An aircraft arm folds on a level M3 bolt between two aluminium cheeks, 33 mm apart. The arm's nylon root is 30 mm wide there and has a 5 mm reamed bore. This part goes on each side, between root and cheek, and is the hinge's bearing. The cheek's eye is 10.6 mm across.

The arm must slip in by hand. The bolt's nut then takes up the play and is nipped to roughly 450 N, so that the arm sinks slowly and doesn't drop. At proof thrust each side also carries 200 N across the bolt. The part must stay on the root when the arm is taken out in a field. No grease: there is dust and wet grass. Twelve go into a frame, 24,000 a year.

It has to slide dry against aluminium and steel, so I choose acetal, moulded in one piece.

The disc is 10.5 mm across, to match the cheek's eye, and 1.4 mm thick. With 1.5 mm on each side of the root, that leaves 0.1 mm a side for slipping the arm in. The nut's 450 N spreads over the 66 mm² between the bevels, which is about 7 MPa.

A sleeve 4 mm long reaches into the root's bore. At 5.08 mm it is a press fit in the 5 mm hole, so the washer can't fall off. The bolt runs in its 3.1 mm bore, which keeps it off the glass-filled root: 200 / (3.1 x 4) = 16 MPa. The edges are bevelled 0.3 mm, and the one at the sleeve's end leads it into the hole.

The model, in CadQuery:

```python
"""Thrust washer. Its sleeve is pressed into the root's knuckle, and runs on the pivot bolt."""

import cadquery as cq

WASHER_D, WASHER_BORE, WASHER_T, WASHER_EDGE = 10.5, 3.1, 1.4, 0.3
WASHER_SLEEVE = (5.08, 4)

bore, rim, sleeve, length, edge = WASHER_BORE / 2, WASHER_D / 2, WASHER_SLEEVE[0] / 2, WASHER_SLEEVE[1], WASHER_EDGE
washer = (
    cq.Workplane("XZ")
    .polyline([(bore, -length), (sleeve - edge, -length), (sleeve, edge - length), (sleeve, 0), (rim, 0), (rim, WASHER_T - edge), (rim - edge, WASHER_T),
               (bore + edge, WASHER_T), (bore, WASHER_T - edge)])
    .close()
    .revolve(360, (0, 0, 0), (0, 1, 0))
)

result = washer
```
